We want everything with a lead or hose at a cleaning robot's tail on one frame-mounted panel, so that the rear cover lifts off freely.

Positions are sideways from the centre plane (right is plus) and above the floor, in mm.
- 22 mm controls: isolator (-178, 446), charge socket (-178, 350), brake release (100, 330), which is pulled with up to 150 N.
- 32 mm threads: drain cock (178, 452), strainer (47, 424).
- Ultrasonic sensors on 16 mm rubber stems: (±178, 282).
- A 45 mm hose in a grommet for a 54 mm hole in 2 mm sheet: (100, 452).

Let warm air out through at least 30 cm². Two 25 mm square steel posts stand behind it at ±140. The cover's window is 410 × 228 mm, centred at height 376; no gap may show round it. Free height is 250 to 498, free width 440. Splashes occur. 200 a year.

This is a flat plate with many holes, so it is laser cut from sheet, and a new control later costs only a changed file. The hose grommet is made for 2 mm sheet, which sets the thickness.

At 424 × 240 mm it overlaps the window by 7 mm at each side and 6 mm above and below, and still fits between 250 and 498 mm. It is S235, because it is welded to the posts' rear faces and coated with them.

The panel holes are 22.4 and 32.4 mm, to allow for the threads and the powder. For air there are six slots of 70 × 10 mm, together 41 cm², in the free field between the left post and the centre.

The hose hole sits at (94, 452), 6 mm nearer the centre than the brief's place, and the hose bends that far. At (100, 452) the hole would end only 0.5 mm from the right post, and the grommet's rear lip would have no room there. The move leaves 6.5 mm to the post and 11.5 mm of sheet to the strainer's hole.

The brake release sits 27.5 mm from a post's edge. Over a span of 255 mm, 150 N there gives 3.7 N m. A strip 100 mm high, less the hole, sees about 71 MPa. The edges are brushed, since hands work here.

The model, in CadQuery:

```python
"""Tail panel, drawn flat. The origin is the middle of the face that lies on the posts, 376 above the floor; x points to the robot's left, y up and z to the rear.
The places below count from the robot's centre plane, right being plus, and from the floor."""

import cadquery as cq

SONAR_STEM = 16
PANEL_D, COCK_D = 22, 32  # the usual 22 panel hole of IEC 60947-5-1 controls
TAIL_PANEL_Z = 376
TAIL_PANEL = (424, 240)
TAIL_PANEL_T = 2
ISOLATOR_AT, SOCKET_AT, RELEASE_AT, REAR_SONARS = (-178, 446), (-178, 350), (100, 330), [(178, 282), (-178, 282)]
DRAIN_Z = 452  # both drain hoses pass over the battery
COCK_AT = (178, DRAIN_Z)
STRAINER_AT = (47, 424)
DRAIN_AT = (94, DRAIN_Z)  # 6 nearer the centre than the hose's own line, so that the grommet's rear lip clears the right post
DRAIN_WAY = 54
VENT_AT, VENT, VENT_PITCH, VENT_COUNT = (-85, 380), (70, 10), 22, 6


def on_panel(x, z):
    return (-x, z - TAIL_PANEL_Z)


holes = [((ISOLATOR_AT, SOCKET_AT, RELEASE_AT), PANEL_D + 0.4), ((COCK_AT, STRAINER_AT), COCK_D + 0.4), (REAR_SONARS, SONAR_STEM), ((DRAIN_AT,), DRAIN_WAY)]
panel = (
    cq.Workplane("XY")
    .box(*TAIL_PANEL, TAIL_PANEL_T, centered=(True, True, False))
    .edges("|Z")
    .fillet(8)
)
panel = (
    panel.faces(">Z")
    .workplane(origin=(*on_panel(*VENT_AT), 0))
    .rarray(1, VENT_PITCH, 1, VENT_COUNT)
    .slot2D(*VENT)
    .cutThruAll()
)
for places, d in holes:
    panel = (
        panel.faces(">Z")
        .workplane(origin=(0, 0, 0))
        .pushPoints([on_panel(*at) for at in places])
        .hole(d)
    )

result = panel
```
